We need a flexible cover that joins a rigid connector body to a 6 mm sensing rope and stops the rope kinking there. Zero is the rear face of the body's 22.5 mm collar; distances run back along the rope.

- 0 to 16.0 mm: nylon barrel, 16 mm diameter, with two grooves 1.4 mm wide and 0.4 mm deep starting at 9.1 and 12.1 mm.
- 16.0 to 28.7 mm: shrink band, 7 mm diameter.
- Beyond: the rope, with helical grooves of 18 mm lay.

The collar's rim has flutes down to 21.3 mm diameter; leave a plain ring of its face inside them. The rope cannot sense under the cover, so end it within 90 mm.

A cord inside takes the 310 N design pull. The cover should share it and take bending by hand. It lies in water or glycol at -10 to 65 °C. Quantity: 20,000 yearly.

A separate sleeve would leave gaps along the rope's grooves, so I mould the boot directly over the finished end. The material is a TPE grade that bonds to nylon. It also fills the barrel's two grooves, which hold it mechanically if the bond weakens.

The mouth is 20 mm across. That leaves 0.65 mm of collar face inside the flutes for the mould to shut on. Over the barrel the wall is about 1.5 to 2 mm.

Behind the barrel the outside falls to 11.2 mm through blended corners, then tapers to 10.6 mm at the tail. The wall there is 2.3 mm over the rope, far more flexible than the barrel end, so the bend spreads out.

At 72 mm long, the boot covers 43 mm of bare rope. That is 2.4 lays of helical groove to share the pull, and it stays inside the 90 mm limit.

The model, in OpenSCAD:

```openscad
// Pin boot. z = 0 is the collar's front face, so the brief's zero lies at z = -2.5; the rope runs toward -z.

$fn = 96;

ROPE_D = 6;
CUP_REAR = -18.5;
// outside, for the boot
GROOVES = [-11.6, -14.6];
GROOVE_W = 1.4;
GROOVE_DEEP = 0.4;
COLLAR_T = 2.5;
PIN_BARREL_D = 16;
PIN_BOOT = [[20, 0], [19, 17, 6], [11.2, 23, 8], [10.6, 72, 1]];
PIN_BOOT_AT = -COLLAR_T;
// the shrink band behind the barrel stops the rope's wires unwinding
BAND_D = 7;
BAND_L = 12.7;

function unit(v) = v / norm(v);

// Points of the arc with radius r that blends the corner p between its neighbours a and b.
function blended(a, p, b, r) =
    let (
        u = unit(a - p),
        v = unit(b - p),
        half = acos(u * v) / 2,
        centre = p + unit(u + v) * r / sin(half),
        start = p + u * r / tan(half) - centre,
        from = atan2(start[1], start[0]),
        sweep = sign(cross(-u, v)) * (180 - 2 * half),
        steps = ceil($fn * abs(sweep) / 360)
    )
    [for (i = [0:steps]) let (t = from + sweep * i / steps) centre + r * [cos(t), sin(t)]];

// Revolves an outline of [diameter, z] or [diameter, z, blend radius] about Z.
module turned(corners) {
    n = len(corners);
    points = [for (c = corners) [c[0] / 2, c[1]]];
    rotate_extrude()
        polygon([
            for (i = [0:n - 1])
                each len(corners[i]) > 2
                    ? blended(points[(i + n - 1) % n], points[i], points[(i + 1) % n], corners[i][2])
                    : [points[i]]
        ]);
}

// Corners of a barrel's grooves and rim, going back.
function grooved(d) =
    let (root = d - 2 * GROOVE_DEEP)
    [
        for (z = GROOVES)
            each [[d, z + 0.3], [root, z], [root, z - GROOVE_W], [d, z - GROOVE_W - 0.1]],
        [d, CUP_REAR + 0.4],
        [d - 0.6, CUP_REAR]
    ];

// Corners of the barrel, band and rope that a boot covers, going back.
// The boot also fills the rope's grooves
function under_boot(barrel_d) = [
    each grooved(barrel_d),
    [BAND_D, CUP_REAR],
    [BAND_D, CUP_REAR - BAND_L],
    [ROPE_D, CUP_REAR - BAND_L]
];

function under_pin_boot() = [[PIN_BARREL_D, PIN_BOOT_AT], each under_boot(PIN_BARREL_D)];

outside = PIN_BOOT;
mouth = PIN_BOOT_AT;
inside = under_pin_boot();

turned([
    for (c = outside)
        len(c) > 2 ? [c[0], mouth - c[1], c[2]] : [c[0], mouth - c[1]],
    [ROPE_D, mouth - outside[len(outside) - 1][1]],
    for (i = [len(inside) - 1:-1:0]) inside[i]
]);
```
